In the middle of a robot's base joint, a fixed tube takes the cables up through the gear room and keeps grease away from them. Heights count from the underside of the base's deck, where the tube is fastened. The deck is 20 mm thick with a 60 mm bore, and has three M5 threads on a 74 mm circle and a recess for an O-ring, 65.4 mm across, in its underside. A 60 mm lip seal in the turret turns on the tube between 124 and 132 mm, at up to 170°/s. The tube must pass the turret's inner floor at 137 mm. Turning parts round it leave a 64 mm bore. A liner with a 50 mm bore and 2 mm wall is pressed in from above. The tube goes in from below, after the turret is on. 400 are needed a year.

The seal and the deck fix the outside at 60 mm, made 59.96 to slide in. The liner needs a 54 mm bore, so the wall is 3 mm.

The lip calls for steel, since it would wear a groove in soft aluminium. At 170°/s the surface passes it at 2.97 rad/s x 30 mm = 0.09 m/s, so I leave the C45 unhardened. It is turned from heavy tube with its flange in one piece. The lip's track, from 122 to 134 mm, must then be plunge-ground to Ra 0.2 to 0.8 µm, since the spiral that turning leaves would pump grease past the lip.

The flange is 86 mm across and 4 mm thick. It covers the O-ring's recess and gives the three M5 heads a full seat; its holes are 5.5 mm. The tube ends 139 mm above the deck's underside, 2 mm past the turret's floor.

The upper end is the first to meet the seal on assembly, and it enters against the lip, which faces the grease below and could fold or be cut. A 60 mm lip needs an end of about 56 mm, and a 0.8 mm chamfer like the flange's would only bring it down to 58.4 mm. So the chamfer here is 2 mm deep at 30° to the axis. It is 3.5 mm long and ends at 135.5 mm, still above the seal. The bore's lower mouth is opened by 0.8 mm, but the upper one, where the liner enters, by only 0.3 mm, which leaves 0.7 mm of end face.

The model, in FreeCAD:

```python
"""Cable tube. z counts from the floor that the robot stands on; the underside of the base's deck is at z = 97."""

import math
import FreeCAD as App
import Part
from FreeCAD import Vector


def polar(radius, angle):
    return radius * math.cos(math.radians(angle)), radius * math.sin(math.radians(angle))


def circle_of(count, diameter, first=0):
    return [polar(diameter / 2, first + 360 * k / count) for k in range(count)]


DECK_UNDER = 97
GEAR_ROOF = 221
CLEARANCE = {3: 3.4, 4: 4.5, 5: 5.5, 6: 6.6, 8: 9, 10: 11, 12: 13.5, 14: 15.5}
TUBE_D, TUBE_BOLTS = 60, circle_of(3, 74, 20)
TURRET_DECK = GEAR_ROOF + 13

TUBE_BORE = 54
TUBE_TOP = TURRET_DECK + 2
TUBE_LEAD, TUBE_LEAD_ANGLE, UPPER_MOUTH = 2, 30, 0.3  # chamfer that spreads the seal's lip, its angle to the axis, and the opening of the bore's upper mouth
TUBE_R = TUBE_D / 2 - 0.02
TUBE_FOOT = DECK_UNDER - 4
FLANGE_R = 86 / 2
EDGE = 0.8


def turned(profile):
    """The solid of a profile (radius, z) about z."""
    points = [Vector(r, 0, z) for r, z in profile]
    face = Part.Face(Part.makePolygon(points + points[:1]))
    return face.revolve(Vector(0, 0, 0), Vector(0, 0, 1), 360)


outside = [
    (FLANGE_R - EDGE, TUBE_FOOT),
    (FLANGE_R, TUBE_FOOT + EDGE),
    (FLANGE_R, DECK_UNDER),
    (TUBE_R, DECK_UNDER),
    # The upper end has edges of its own
    (TUBE_R, TUBE_TOP - TUBE_LEAD / math.tan(math.radians(TUBE_LEAD_ANGLE))),
    (TUBE_R - TUBE_LEAD, TUBE_TOP),
]
bore = [
    (TUBE_BORE / 2 + EDGE, TUBE_FOOT),
    (TUBE_BORE / 2, TUBE_FOOT + EDGE),
    (TUBE_BORE / 2, TUBE_TOP - UPPER_MOUTH),
    (TUBE_BORE / 2 + UPPER_MOUTH, TUBE_TOP),
]
piece = turned(outside + bore[::-1])

holes = [
    Part.makeCylinder(CLEARANCE[5] / 2, DECK_UNDER - TUBE_FOOT + 2, Vector(x, y, TUBE_FOOT - 1))
    for x, y in TUBE_BOLTS
]

result = piece.cut(holes)
Part.show(result)
```
